- Job: close the left side of a bench instrument's steel cabinet. People touch its lower edge when they shift the cabinet.
- Datum: x back from the front frame's face, y out from the cabinet's middle, z up from the floor plate's top.
- Outer face at y 370; top at z 750, flush with a top panel whose edge is at y 345.5.
- Floor plate ends at y 357. A frame foot 4.8 high covers its edge back to x 29.
- Front frame: M4 threads at y 356, z 267 and 700.
- Back panel, outer face at x 377.6: M4 threads at y 356, z 60 and 660.
- Two door hinges, 62 high, pass forward between y 348.5 and 362.5, at z 380 and 658.
- A 4 mm switch plunger passes forward at y 346, z 518.
- Indoor laboratory, wiped with damp cloths; must be earthed, through a 6.3 mm tab welded to its inner face at x 259, z 240.
- 500 a year.

The panel is a large, flat, visible skin that has to take an earth connection, so I use 1.21 mm steel, laser-cut, folded and powder-coated. A moulding of this size would need a costly tool for 500 a year and would not conduct. The earth tab is welded on before coating and then masked, as the powder would insulate it.

Flanges 24 mm wide at front and back stiffen the sheet and carry the 4.5 mm screw holes. The top folds over by 24 mm with a 9 mm outer radius and stops 0.5 mm short of the top panel. The front and back flanges rise past the ends of this fold to close its corners.

At the bottom a 20 mm return rests on the floor plate, overlapping it by 7 mm, and gives hands a folded edge instead of a cut one. It is notched for 32 mm at the front to clear the frame's foot.

The front flange has 64 mm notches for the hinges, 1 mm clear at each end, and a half-round notch for the plunger. Exposed cut edges are broken by 0.3 mm before coating.

The part in CadQuery (millimetres):

```python
"""Left panel.

x runs back from the panel's own front face, 1.21 mm ahead of the brief's datum;
z runs up from 60 mm below the floor plate's top; y is the brief's.
"""

import cadquery as cq


def span(size, middle=0):
    return middle - size / 2, middle + size / 2


SKIN = 1.21
EDGE_BREAK = 0.3  # brushed onto the cut edges of the outer panels
WIDTH, DEPTH, HEIGHT, SKIRT = 740, 380, 810, 60
HALF, CORNER, RETURN = WIDTH / 2, 9, 24
PLINTH_Y = span(714)
LINTEL = 779
HINGE_Z = (440, 718)
DOOR_SWITCH_Z = 578
SCREW_Y = 356
SIDE_SCREWS = [(SCREW_Y, z) for z in (327, 760)]
REAR_SCREWS = [(SCREW_Y, z) for z in (120, 720)]
SCREW_HOLE, SCREW_DEPTH = 4.5, 7


def block(xs, ys, zs):
    return cq.Workplane(origin=(xs[0], ys[0], zs[0])).box(
        xs[1] - xs[0], ys[1] - ys[0], zs[1] - zs[0], centered=False
    )


outer, inner = HALF, HALF - RETURN

# the side, with its front and rear flanges
zs = (SKIRT + 3, HEIGHT - CORNER - 1)
sheet = (
    block((0, DEPTH), (inner, outer), zs)
    .edges("|Z and >Y").fillet(2 * SKIN)
    .cut(
        block((SKIN, DEPTH - SKIN), (inner, outer - SKIN), zs)
        .edges("|Z and >Y").fillet(SKIN)
    )
)

# a return onto the floor, for lifting hands
xs = (2.6, DEPTH - 4)
floor_return = (
    block(xs, (outer - 20, outer), (SKIRT, SKIRT + 20))
    .edges("|X and >Y and <Z").fillet(2 * SKIN)
    .cut(
        block(xs, (outer - 20, outer - SKIN), (SKIRT + SKIN, SKIRT + 20))
        .edges("|X and >Y and <Z").fillet(SKIN)
    )
)
sheet = sheet.union(floor_return).cut(
    block((0, 32), (inner, PLINTH_Y[1] + 0.5), span(4, SKIRT))
)

# the top return
xs = (2.6, DEPTH - 2.6)
top_return = (
    block(xs, (inner, outer), (LINTEL, HEIGHT))
    .edges("|X and >Y and >Z").fillet(CORNER)
    .cut(
        block(xs, (inner, outer - SKIN), (LINTEL, HEIGHT - SKIN))
        .edges("|X and >Y and >Z").fillet(CORNER - SKIN)
    )
)
sheet = sheet.union(top_return)

for x in (0, DEPTH - SKIN):  # the flanges rise to close the corners
    sheet = sheet.union(
        block((x, x + SKIN), (inner, outer - 4), (LINTEL, HEIGHT))
        .edges("|X and >Y and >Z").fillet(6)
    )

for z in HINGE_Z:
    sheet = sheet.cut(block((0, SKIN), (inner, outer - 7), span(64, z)))

# door switch notch and screw holes
sheet = (
    sheet
    .cut(cq.Workplane("ZY", origin=(SKIN, inner, DOOR_SWITCH_Z)).circle(9 / 2).extrude(SKIN))
    .cut(cq.Workplane("YZ").pushPoints(SIDE_SCREWS).circle(SCREW_HOLE / 2).extrude(SCREW_DEPTH))
    .cut(
        cq.Workplane("YZ", origin=(DEPTH, 0, 0))
        .pushPoints(REAR_SCREWS).circle(SCREW_HOLE / 2).extrude(-SCREW_DEPTH)
    )
)

body = sheet.val()


def is_cut(face):
    """True for the narrow faces across the thickness of the sheet."""
    return face.Area() < SKIN * face.outerWire().Length() / 2


def on_rim(edge):
    """True for an open edge between a cut face and the face of the sheet."""
    faces = edge.ancestors(body, "Face").Faces()
    return not edge.IsClosed() and len({is_cut(f) for f in faces}) == 2


result = sheet.edges().filter(on_rim).chamfer(EDGE_BREAK)
```
